The front cross beam of a transporter's top frame holds one end of a large pivot pin, and this piece is the beam's front half. It must close the section with a rear half that is 304.8 mm high and 9.5 mm thick, whose free edges lie 88.9 mm behind the beam's front face.

The beam fits between two side beams 2,426.8 mm apart. At its exact middle a boss 160 mm in diameter passes through, level with the front face. A round cover, 222 mm across, lies flat over it, held by four M12 bolts on a 190 mm circle, two level with the axis and two in line above and below. They screw into a tapped ring, 230 mm across and 15.9 mm thick, that is welded to the back of the front plate. The pin pushes the beam up with as much as 130 kN. Two are needed a year.

The beam is loaded in the middle: 130 kN × 2.43 m / 4 = 79 kN m. Closed to a box of 304.8 × 177.8 × 9.5 mm, with the boss's hole deducted, the section has a modulus of about 625 cm³ and sees 126 MPa. S355 covers that.

I make this half as a channel, laser-cut and bent from 9.5 mm plate. The large hole and the bolt holes are then cut in the flat blank, in the same setting, and are true to each other. 

The bends have a 22 mm inside radius. That leaves a flat 241.7 mm high, so the 222 mm cover seats fully, and so does the 230 mm ring behind it. The boss's hole is 160.2 mm, for a close weld. That weld must be ground flush, or the cover rides on it. A square edge would leave little weld after grinding, so the hole's front edge has a 4 mm bevel at 45°, ground on the flat blank. The weld then stays 4 mm deep when it is flush. The bevel widens the hole to 168.2 mm at the front, which leaves 4 mm of plate before the bolt holes. The four 13.5 mm holes clear the M12 bolts and stay 19 mm from the bends. The legs reach back 88.9 mm to meet the rear half.

The model, in FreeCAD:

```python
"""End beam face, lying on its front: x runs along the beam, y points up and z to the rear."""

import math

import FreeCAD as App
import Part
from FreeCAD import Vector

INCH = 25.4
T10 = 9.53
CLEAR = {4: 4.5, 6: 6.6, 8: 9, 10: 11, 12: 13.5, 16: 17.5, 24: 25}
WELD_GAP = 0.2  # the fitter dresses a cut hole to the boss that is welded into it
FRAME_X = 1315  # from the vehicle's middle to the middle of a side beam
SIDE_W = 8 * INCH
SIDE_INNER = FRAME_X - SIDE_W / 2
CROSS_H = 12 * INCH
END_W = 7 * INCH
CHANNEL_R = 22
BEAM_BOSS_D = 160
BOSS_BEVEL = 4  # at 45 degrees; keeps the boss's weld deep enough once it is ground flush
CAP_PCD = 190


def polar(r, angle):
    return r * math.cos(math.radians(angle)), r * math.sin(math.radians(angle))


def ring_of(d, count, start=0):
    return [polar(d / 2, start + 360 * k / count) for k in range(count)]


def drill(shape, d, depth, places):
    """Cut holes that go down from the places."""
    holes = [Part.makeCylinder(d / 2, depth, Vector(x, y, z - depth)) for x, y, z in places]
    return shape.cut(holes)


def rounded_block(w, z0, z1, r, length):
    """A block along x, with its two long lower edges rounded."""
    block = Part.makeBox(length, w, z1 - z0, Vector(-length / 2, -w / 2, z0))
    edges = [
        e for e in block.Edges
        if abs(e.CenterOfMass.z - z0) < 0.01 and abs(abs(e.CenterOfMass.y) - w / 2) < 0.01
        and abs(e.CenterOfMass.x) < 0.01
    ]
    return block.makeFillet(r, edges)


def channel(w, h, t, r, length):
    """A bent channel along x: its back lies on z = 0 and its legs rise."""
    outer = rounded_block(w, 0, h, r + t, length)
    inner = rounded_block(w - 2 * t, t, h, r, length)
    return outer.cut(inner)


def make_end_beam_half():
    half = channel(CROSS_H, END_W / 2, T10, CHANNEL_R, 2 * SIDE_INNER)
    return drill(half, BEAM_BOSS_D + WELD_GAP, T10, [(0, 0, T10)])


half = make_end_beam_half()
half = drill(half, CLEAR[12], T10, [(x, y, T10) for x, y in ring_of(CAP_PCD, 4)])
hole_r = (BEAM_BOSS_D + WELD_GAP) / 2
# the bevel opens toward the front
half = half.cut(Part.makeCone(hole_r + BOSS_BEVEL, hole_r, BOSS_BEVEL))

result = half
Part.show(result)
```
